An antenna's bracket is bolted to a 6 mm plastic plate that stands out radially from a plastic hub on a buoy's mast. The plate alone is too soft, so this part ties the bracket's bolts to the mast from the plate's back. Heights are from the hub's centre. The hub is 28 mm across and 108 high. The two M4 bolts come through the plate 30 mm from the axis, at 12 and 46 mm. The metal mast inside the hub can take three M4 screws at -40, 0 and 40 mm, on a line 45 degrees round from the plate. A second 6 mm plate is welded to the hub 45 degrees beyond that line. The antenna is pushed with 100 N, square to the plate, at a height of 185 mm. It stands in salt spray, and weight aloft is unwelcome. Twenty buoys are built a year.

Plate and screw line are 45 degrees apart, so a strip with a single 45 degree bend lies flat on the plate with one leg and touches the hub along the screws with the other. It is laser-cut from 5052, bent, then drilled, so that the holes don't depend on the bend's accuracy, and anodised against salt.

The upper bolt carries most: 100 x (185 - 12) / 34 = 509 N. That acts about 20 mm from the screw line. If only 50 mm of the stay's height resists, 4 mm sheet sees 77 MPa, under half of its yield, without counting the plate.

The stay is 108 mm high, as tall as the hub, which spreads the three screws over 80 mm to take the tilting moment. Legs of 21 and 18 mm leave about 8 mm beyond the hole centres. The bend's rounded outer side faces the corner between plate and hub, where it leaves some room for a weld. The hub leg ends 1 mm short of the second plate, so the weld at that plate's foot must keep to legs of 3 mm, or it holds the stay off the hub.

The model, in build123d:

```python
"""Antenna stay. From its outer corner: one leg on the vane, one on the hub."""

import math
from build123d import *

CLEAR = {2.5: 2.7, 3: 3.4, 4: 4.5, 5: 5.5, 6: 6.6, 8: 9}  # clearance holes
VANE_T = 6
HUB_D, HUB_L = 28, 108
HUB_SCREW_Z = (-40, 0, 40)
BRACKET_X = -30
BRACKET_HOLES = (12, 46)
STAY_T, STAY_R, STAY_TURN, STAY_LEGS = 4, 4, 45, (21, 18)  # behind the vane, it takes the bracket's bolts to the mast
STAY_X = VANE_T / 2 - HUB_D / 2 / math.sin(math.radians(STAY_TURN))  # its corner, where the vane's back meets the hub's tangent
STAY_SCREW = -STAY_X * math.cos(math.radians(STAY_TURN)) - VANE_T / 2 * math.sin(math.radians(STAY_TURN))


def polar(radius, angle):
    return radius * math.cos(math.radians(angle)), radius * math.sin(math.radians(angle))


STAY_HOLES = [*[Pos(BRACKET_X - STAY_X, 0, z) * Rot(90, 0, 0) for z in BRACKET_HOLES], *[Rot(0, 0, STAY_TURN) * Pos(STAY_SCREW, 0, z) * Rot(90, 0, 0) for z in HUB_SCREW_Z]]

on_vane, on_hub = Vector(-STAY_LEGS[0], 0), Vector(polar(STAY_LEGS[1], STAY_TURN))
inner = Vector(-STAY_T * math.tan(math.radians(STAY_TURN / 2)), STAY_T)
with BuildPart() as stay:
    with BuildSketch() as profile:
        Polygon(on_vane, (0, 0), on_hub, on_hub + Vector(polar(STAY_T, STAY_TURN + 90)), inner, on_vane + Vector(0, STAY_T), align=None)
        fillet(profile.vertices().sort_by_distance(inner)[0], STAY_R)
        fillet(profile.vertices().sort_by_distance((0, 0))[0], STAY_R + STAY_T)
    extrude(amount=HUB_L / 2, both=True)
    with Locations(*STAY_HOLES):
        Hole(CLEAR[4] / 2, STAY_T)

result = stay.part
```
